Two pivoting plates in a switch box each need a fixed post, which limits their swing and anchors their return spring. The same post serves both.

It stands on the inner face of a 1.5 mm painted steel sheet, and nothing may stick out on the other side. Measured from that face, the moving plate starts at 0.2 mm and is 2.5 or 3 mm thick. It has a slot or fork made for a 4 mm post and hits it with up to 280 N.

The spring has 0.8 mm wire and is 6 mm across. Its other hook sits 6.2 mm from the sheet on one plate and 6.7 mm on the other. It must not rub on the plate or slip off the post.

A post that leaves the far side flush is welded on end, so it is mild steel S235, turned from 4 mm bar and painted with its sheet.

The lower part is plain, as the plate strikes there: 280 N at about 1.7 mm from the sheet gives 76 MPa in the 4 mm round. The spring's groove lies beyond the plate, so its smaller section never takes the blow.

The groove is centred at 6.5 mm, between the two heights of the far hook, so the spring runs nearly level in both places. A spring 6 mm across then starts 3.5 mm from the sheet, 0.3 clear of the thicker plate. The groove is 1.6 mm wide and 2.6 in diameter, for 0.8 wire. The post ends at 9 mm, with a full 4 mm head beyond the groove to keep the hook on.

The model, in FreeCAD:

```python
"""Stop stud."""

import FreeCAD as App
import Part
from FreeCAD import Vector

PIN_D = 4
RETURN_HOOK = 1.3
HOOK_AT = {"Stop stud": 6.5, "Spring stud": 3.5}


def stud_profile(name):
    """Welded on end; its groove keeps a spring's hook."""
    r, hook = PIN_D / 2, HOOK_AT[name]
    return [(0, hook + 2.5), (r - 0.3, hook + 2.5), (r, hook + 2.2), (r, hook + 0.8), (RETURN_HOOK, hook + 0.8), (RETURN_HOOK, hook - 0.8), (r, hook - 0.8), (r, 0), (0, 0)]


name = "Stop stud"
profile = stud_profile(name)

points = [Vector(x, 0, z) for x, z in profile]
face = Part.Face(Part.makePolygon(points + points[:1]))
piece = face.revolve(Vector(0, 0, 0), Vector(0, 0, 1), 360)

result = piece
Part.show(result)
```
